Shoulder and elbow of a robot arm run against hard stops if control fails. Between the moving lug and the fixed one lies a cushion, and the same cushion is to serve all four places.

- Seat: a flat on a cast lug, 25 × 54 mm, with two M5 threads 26 mm apart on its long middle line.
- The moving lug's flat face must first touch 18 mm above the seat. At the shoulder it covers the cushion's whole length and 20 mm of its width; at the elbow only about 26 × 17 mm, round one of the screws.
- Worst push from a drive at its peak: 2,500 N m at 152 mm radius, or 16.4 kN, at the shoulder; 1,029 N m at 120.5 mm, or 8.5 kN, at the elbow. The cushion must take this without metal touching metal.
- In a crash at full speed it may be squeezed until it bottoms; the lugs then bear the rest.
- Gearbox grease, coolant mist and chips reach it.
- Replaceable from the front with a hand tool.
- 1,200 a year.

Grease and coolant call for nitrile rubber, and 1,200 a year pays for a simple mould. The block is 48 × 22 mm, which leaves 3 mm at the ends of the seat and 1.5 at its sides, and 18 high.

At the shoulder the lug covers 48 × 20 mm less two screw wells, and the rubber there carries about 16,400 / 770 = 21 MPa. At the elbow it covers 26 × 17 mm less one well, which makes about 8,500 / 347 = 24 MPa. That is heavy for rubber, so I take a hard grade, 90 Shore A; the squeeze under both loads is still to be tested.

What must not happen is the lug striking a screw. The M5 button heads therefore sit on a floor only 4 mm thick, at the bottom of 11 mm wells. Their tops are 6.75 mm above the seat, so a block all of rubber could be squeezed by 11 mm, three fifths of its height, before metal met.

In a crash that is not enough. On a block of rubber alone the lug would land on the screw heads, 6.75 mm before it reached the other lug, and drive them into the casting's threads. So a mild steel plate of 44 × 18 × 7 mm is moulded into the foot, flush with the seat, with the screw holes counterbored 10 mm wide and 3 deep: the heads lie 0.25 mm below its top, and it passes the blow to the lug. The rubber is bonded to the plate in the mould, for the screws hold only the steel, and the plate's upper edge is rounded by 1 mm so that it doesn't cut the rubber. This leaves 11 mm of rubber above the plate, and three fifths of that is only 6.6 mm, so the squeeze must be tested with the plate in. The model shows rubber and plate as one body.

The sides taper by 1° and the mould parts at the foot. Pins in the lower half hold the plate by its screw holes. Those in the upper half form the wells, and stand on the plate round the counterbores to keep the rubber out.

CAD program (CadQuery, mm):

```python
"""Buffer. 90 Shore A, bonded to a steel plate in its foot; the screws' heads lie below the plate's top, so that in a crash the plate takes the blow."""

import cadquery as cq

CLEARANCE = {3: 3.4, 4: 4.5, 5: 5.5, 6: 6.6, 8: 9, 10: 11, 12: 13.5, 16: 18}
BUFFER, BUFFER_FLOOR, BUFFER_SCREWS, BUFFER_SINK = (48, 22, 18), 4, [(-13, 0), (13, 0)], 11
PLATE_THICK, PLATE_SINK = 7, 10  # of the mild steel plate, 44 x 18, upper edge rounded by 1: its thickness, and the width of its counterbores


def turned(profile):
    """A body of revolution about z through (r, z)."""
    return cq.Workplane("XZ").polyline(profile).close().revolve(360, (0, 0), (0, 1))


def buffer_block():
    return (
        cq.Workplane("XY")
        .placeSketch(cq.Sketch().rect(*BUFFER[:2]).vertices().fillet(3))
        .extrude(BUFFER[2], taper=1)
        .faces(">Z")
        .edges()
        .fillet(1)
    )


# Rubber and plate are bonded in the mould, and drawn as one
buffer = buffer_block()
in_plate = [(0, 0), (CLEARANCE[5] / 2, 0), (CLEARANCE[5] / 2, BUFFER_FLOOR), (PLATE_SINK / 2, BUFFER_FLOOR), (PLATE_SINK / 2, PLATE_THICK)]
screw_hole = turned([*in_plate, (BUFFER_SINK / 2, PLATE_THICK), (BUFFER_SINK / 2 + 0.3, BUFFER[2]), (0, BUFFER[2])])
for x, y in BUFFER_SCREWS:
    buffer = buffer.cut(screw_hole.translate((x, y, 0)))

result = buffer
```
